This piece holds the eight spring contacts of an RJ45 jack and brings them into the housing. Datum: top centre of the frame's front face, at the board's underside; z up, y rearward.

Contacts are 0.45 thick and up to 1.05 wide at 1.02 pitch, alternating in two rows. Tails rise at y = −1.43 and 0.03 and get soldered; below z = −2.2 the rows start at y = ±0.73. They must flex rearward from z = −1.4 down. Tips end at z = −15.45 and press forward; plug blades push each crest back at z = −10.7, up to 12.8 N in all.

A guide comb is pressed in from behind: 10.58 wide, y from 1.4, z −13.1 to −7.7, with humps reaching forward at both ends. Between the ends its toothed plate, 8.6 wide, reaches forward to y = 0, and a middle web rises to z = −1.6. Far blade tails hang 1.3 into the top at y = 2.25, x = ±1.95 and ±5.85.

The housing channel is 12.4 wide (11.1 ahead of y = 0.4), floor z = −15 (−15.7 between x = ±4.4), back wall y = 4.4 at the foot, where two ribs at x = ±3.06 to ±4.24 stand forward to y = 3.86. Catch ledges: z = −1.5 at both sides, from x = ±6.45 outward and y = 1.55 to 3.15; z = −2.75 in front at y = −2.5. V-0, 2,000,000 a year.

Eight loose springs would be hard to keep at 1.02 pitch, so I mould the piece round them. PBT-GF30 V0 is stiff and stands the soldering. The mould opens across the frame, so everything behind the springs' free length stays open. Only the top 1.4 mm grips them.

A head stands 2.4 forward to enclose the front row's tails. Below it an 8.8 wide window lets the crests through to the plug. The bar under the window has a slot for each tip: the tip rests against the slot's front, which takes the preload and shields it from stubbing.

The rails are 12.3 wide and full depth from z = −1.4 down to −13.9, where they bear on the channel's back wall. The comb's seat is 10.5 wide, so the comb grips by 0.04 a side. Two side barbs, 0.6 proud, and one in front snap under the ledges. Notches 1.5 wide clear the blade tails, and the top between them supports the board.

The part in CadQuery (millimetres):

```python
"""Carrier."""

from math import radians, tan
import cadquery as cq

DRAFT = 0.5
SLOPE = tan(radians(DRAFT))
SIDES = (1, -1)
PLAY = 0.1
BODY_Y = -1.6
TOOTH_LAND = 0.4
PLUG_WALL_Y = 2.4
CARRIER_Y = PLUG_WALL_Y + PLAY / 2  # its seat behind the plug cavity
FRAME_W, FRAME_D, FRAME_H, RAIL_W, RAIL_Y = 11, 4.4, 15, 12.3, 0.4
HEAD_D, HEAD_H, SIDE_SLOT_Z = 2.4, 4.7, (-3.5, -2.3)
ANCHOR_H = 1.4  # the contacts are moulded into the top, and flex below it
HEAD_POCKET_W, HEAD_POCKET_D, HEAD_POCKET_H, HEAD_RIB = 6.4, 0.5, 3.8, 0.8
WINDOW_W, WINDOW_Z, APRON_W, APRON_Y = 8.8, (-13.9, -6.1), 8.4, (-0.4, 0.5)
TOP_D, FOOT_D = 3.1, 1.6
TAIL_NOTCH = 1.5  # the top bears the board between the far blades' tails
FRONT_BARB_H, FRONT_BARB_W, FRONT_BARB_Z = 0.4, 3, -2.9
BARB_H, SIDE_BARB_Y, SIDE_BARB_Z = 0.6, 2.1, (-3.8, -1.7)
GUIDE_X = (4, 5.25)
GUIDE_Y = (1.4, 3.7)
GUIDE_Z = (-13.1, -7.7)
HUMP_Z = -10.2
PITCH, CONTACT_W, CONTACT_T, BEND_R = 1.02, 0.45, 0.45, 1.35
STAGGER, TAIL_Z, TIP_Z = APRON_Y[1] + CONTACT_T / 2, 2.1, -15.45
JOG = [(-0.7, TAIL_Z), (-0.7, -0.95), (0, -2.2)]  # inside the head, it keeps the tails clear of the far blades
FRONT_PATH = [*[(y - STAGGER, z) for y, z in JOG], (-STAGGER, -4.9), (0.45, -8.6), (-1.6, -10.5), (0.7, -14), (0.7, TIP_Z)]  # it leans back into the comb
BACK_PATH = [*[(y + STAGGER, z) for y, z in JOG], (STAGGER, -8.4), (-1.7, -10.5), (1.2, -14.3), (1.2, TIP_Z)]
ROOT_W, TAPER_Z = 1.05, -6.2  # each tapers from a wide root in the head, so that it bends evenly
CONTACT_HALF = [(CONTACT_W / 2, TAIL_Z), (CONTACT_W / 2, 0), (ROOT_W / 2, 0), (CONTACT_W / 2, TAPER_Z), (CONTACT_W / 2, TIP_Z)]
CONTACTS = {pin: ((4.5 - pin) * PITCH, FRONT_PATH if pin % 2 else BACK_PATH) for pin in range(1, 9)}
BLADE_PITCH = 3.9
ROW_Y = 6.3
SLOTS_X = [(i - 1.5) * BLADE_PITCH for i in range(4)]


def span(width, centre=0):
    return centre - width / 2, centre + width / 2


def slab(x, y, z):
    """A block between two x, two y and two z."""
    return cq.Workplane("XY", origin=(sum(x) / 2, sum(y) / 2, sum(z) / 2)).box(
        abs(x[1] - x[0]), abs(y[1] - y[0]), abs(z[1] - z[0])
    )


def across(points, x):
    """A side outline (y, z), extruded between two x."""
    return cq.Workplane("YZ", origin=(x[0], 0, 0)).polyline(points).close().extrude(x[1] - x[0])


def along(points, y):
    """A front outline (x, z), extruded between two y."""
    return cq.Workplane("XZ", origin=(0, y[0], 0)).polyline(points).close().extrude(y[0] - y[1])


def mirrored(half):
    """The whole of a symmetric outline."""
    return half + [(-u, v) for u, v in half[::-1]]


def contact_strip(path, play=0, swept_to=None):
    """A contact; or, with play at each side, the room that it sweeps as far as some y."""
    line = cq.Wire.makePolygon([cq.Vector(0, y, z) for y, z in path]).fillet(BEND_R + CONTACT_T / 2)
    contact = cq.Workplane("XY", origin=(0, *path[0])).rect(2 * ROOT_W, CONTACT_T).sweep(line)
    if swept_to:
        contact = contact.union(across([*path, (swept_to, TIP_Z), (swept_to, TAIL_Z)], span(2 * ROOT_W)))
    return contact.intersect(along(mirrored([(u + play, z) for u, z in CONTACT_HALF]), span(3 * FRAME_D)))


def lanes():
    """The room that each contact flexes back into, below its anchor in the head."""
    room = cq.Workplane("XY")
    for x, path in CONTACTS.values():
        room = room.union(contact_strip(path, PLAY, FRAME_D).translate((x, 0, 0)))
    return room.intersect(slab(span(FRAME_W), span(2 * FRAME_D), (-ANCHOR_H, -2 * FRAME_H)))


def carrier_hollow():
    """What is open to the carrier's back: the frame's hollow, the comb's seat and the steps at both ends"""
    hollow = (
        cq.Workplane("XZ", origin=(0, FRAME_D, 0))
        .center(0, -ANCHOR_H - FRAME_H / 2)
        .rect(WINDOW_W + 2 * SLOPE * (FRAME_D - APRON_Y[1]), FRAME_H)
        .extrude(FRAME_D - APRON_Y[1], taper=DRAFT)
        .union(slab(span(2 * GUIDE_X[1]), (GUIDE_Y[0], FRAME_D), GUIDE_Z))
        .union(slab(span(2 * RAIL_W), (TOP_D, FRAME_D), (0, -ANCHOR_H)))
    )
    for x in SLOTS_X:
        hollow = hollow.union(slab(span(TAIL_NOTCH, x), (BODY_Y + ROW_Y - CARRIER_Y - TAIL_NOTCH / 2, FRAME_D), (0, -ANCHOR_H)))
    return hollow.union(slab(span(2 * RAIL_W), (FOOT_D, FRAME_D), (WINDOW_Z[0], -FRAME_H)))


# Rails, frame and head
carrier = (
    cq.Workplane("XZ", origin=(0, FRAME_D, 0))
    .rect(RAIL_W, 3 * FRAME_H)
    .extrude(FRAME_D - RAIL_Y, taper=DRAFT)
    .intersect(slab(span(RAIL_W), (0, FRAME_D), (0, -FRAME_H)))
    .union(slab(span(FRAME_W), (0, RAIL_Y), (0, -FRAME_H)))
    .union(slab(span(FRAME_W), (-HEAD_D, 0), (0, -HEAD_H)))
    .cut(carrier_hollow())
)
# Window with an apron above it, a bar below it, and notches for the comb's humps
carrier = (
    carrier.cut(slab(span(WINDOW_W), (0, APRON_Y[1]), WINDOW_Z))
    .union(slab(span(APRON_W), APRON_Y, (-HEAD_H, WINDOW_Z[1])))
    .union(slab(span(FRAME_W), (0, FOOT_D), (WINDOW_Z[0], -FRAME_H)))
    .cut(slab(span(2 * GUIDE_X[1]), (0, GUIDE_Y[0]), (GUIDE_Z[0], HUMP_Z)))
)
# Head: two pockets and the front barb
carrier = (
    carrier.cut(slab(span(HEAD_POCKET_W), (-HEAD_D, HEAD_POCKET_D - HEAD_D), (0, -HEAD_POCKET_H)))
    .union(slab(span(HEAD_RIB), (-HEAD_D, HEAD_POCKET_D - HEAD_D), (0, -HEAD_POCKET_H)))
    .union(across([(-HEAD_D, -HEAD_H), (-HEAD_D - FRONT_BARB_H, FRONT_BARB_Z), (HEAD_POCKET_D - HEAD_D, FRONT_BARB_Z), (HEAD_POCKET_D - HEAD_D, -HEAD_H)], span(FRONT_BARB_W)))
)
for s in SIDES:
    side = (s * WINDOW_W / 2, s * FRAME_W / 2)
    carrier = carrier.cut(slab(side, (-HEAD_D, RAIL_Y), SIDE_SLOT_Z))
    low, high = SIDE_BARB_Z
    rail = RAIL_W / 2 - PLAY
    carrier = carrier.union(
        along([(s * rail, low), (s * (RAIL_W / 2 + BARB_H), high - TOOTH_LAND), (s * (RAIL_W / 2 + BARB_H), high), (s * rail, high)], (SIDE_BARB_Y, FRAME_D))
    )
carrier = carrier.cut(lanes())
for x, path in CONTACTS.values():
    carrier = carrier.cut(contact_strip(path).translate((x, 0, 0)))

result = carrier
```
